The neck of a robot's welding torch brings 350 A at 60% duty, shielding gas and a 4.5 mm wire liner to the tip. It starts on the floor of a brass socket, 16.1 mm in bore and 9 mm deep, on the torch's axis. Seen from that floor, the contact tip must end 202 mm ahead and 145 mm to the side, pointing 50° off the axis. A brass tip holder and the tip occupy the last 85 mm, and the holder has an 8.8 mm spigot 12 mm long. A stiff bush, 14 mm long with a 16.5 mm bore, has to be slid on from the tip's end after both joints are made; it comes to rest between 9 and 23 mm from the floor. Five hundred a year.

Current, gas and wire can share one tube. Copper of 16 mm outside and 3.5 mm wall fits both joints and has 137 mm² of metal, so 350 A flows at 2.5 A/mm². Round the liner 48 mm² is left for the gas.

The tube is bent once, by 50°, on a 70 mm radius. That radius lets the bush pass: over its 14 mm length the curve departs from straight by about 14² / (8 × 62) = 0.4 mm, and the bush has 0.5 mm of play. Below a radius of about 57 mm it would jam.

A straight of 47 mm before the bend gives the socket and the bush a true seat. A straight of 72 mm after it leads to the tip holder. Both ends are cut square for brazing.

The part in OpenSCAD (millimetres):

```openscad
// Torch neck. The middle of the socket's floor lies at (145, 0, 348); ahead is +z, and the neck bends toward -x.

$fn = 96;
eps = 0.01;

TORCH_X = 145;
NECK_D = 16;
NECK_WALL = 3.5;
NECK_TOP = 348;
NECK_KNEE = 428;
NECK_ANGLE = 50;
NECK_RADIUS = 70;
NECK_END = 85;
bore = NECK_D - 2 * NECK_WALL;

reach = TORCH_X / sin(NECK_ANGLE) - NECK_END;
tangent = NECK_RADIUS * tan(NECK_ANGLE / 2);  // from the knee to each end of the bend

// A round bar along the neck's path, longer by extra at both ends
module bar(d, extra = 0) {
    translate([TORCH_X, 0, NECK_TOP - extra])
        cylinder(d = d, h = NECK_KNEE - tangent - NECK_TOP + extra + eps);

    translate([TORCH_X - NECK_RADIUS, 0, NECK_KNEE - tangent])
        rotate([90, 0, 0])
            rotate_extrude(angle = NECK_ANGLE, $fn = 360)
                translate([NECK_RADIUS, 0])
                    circle(d = d, $fn = 96);

    translate([TORCH_X, 0, NECK_KNEE])
        rotate([0, -NECK_ANGLE, 0])
            translate([0, 0, tangent - eps])
                cylinder(d = d, h = reach - tangent + extra + eps);
}

difference() {
    bar(NECK_D);
    bar(bore, extra = 1);
}
```
